Three cable lines turn with the robot's turret and must be anchored under it, so that the moving loop below never pulls on the glands above. I need the piece they are tied to.

The datum lies on a faced pad that looks down, midway between its two M5 threads at x = ±12 mm, 10 mm deep. The pad is only 18 mm wide along y. The lines run along y beneath it, side by side, at a pitch of 22.7 mm. Their diameters are 20, 25 and 20 mm, with the thick one at x = 0. They are held by two cable ties 7.6 mm wide, at y = ±16 mm.

Allow for a pull of 100 N along the lines. A fitter reaches in through a window by hand to cut and renew the ties. Keep within 60 mm along the lines, and within 26 mm to each side of the datum across them: the pad is faced only in a round of 56 mm, and beyond it, toward the turret's axis, the rough casting stands 3 mm lower. It is dry but greasy there. 400 a year.

The ties have to pass round something that stands clear of the pad. A flat plate longer than the pad does this without slots or bends. It is laser-cut from 4 mm mild steel S235, tumbled and zinc-plated.

Along the lines it is 44 mm long, so each end stands 13 mm past the 18 mm pad. The ties lie between 12.2 and 19.8 mm from the middle, on these free ends, where a hand can thread them.

Across the lines it is 52 mm wide. The three lines together take 65.4 mm, so the ties slope inward and draw the outer lines against the middle one.

Two 5.5 mm holes at ±12 mm take the M5 screws. Low heads there fall into the hollows between the round lines. The corners have a 2 mm radius.

The model, in CadQuery:

```python
"""Cable hanger."""

import cadquery as cq

CLEAR = {3: 3.4, 4: 4.5, 5: 5.5, 6: 6.6, 8: 9, 10: 11, 12: 13.5, 16: 18}


def pair(apart):
    return [(-apart / 2, 0), (apart / 2, 0)]


HANGER_SCREWS = pair(24)

HANGER_SIZE, HANGER_THICK = (52, 44), 4

result = (
    cq.Workplane("XY")
    .rect(*HANGER_SIZE)
    .extrude(HANGER_THICK)
    .edges("|Z")
    .fillet(2)
    .faces(">Z")
    .workplane(origin=(0, 0, HANGER_THICK))
    .pushPoints(HANGER_SCREWS)
    .hole(CLEAR[5])
)
```
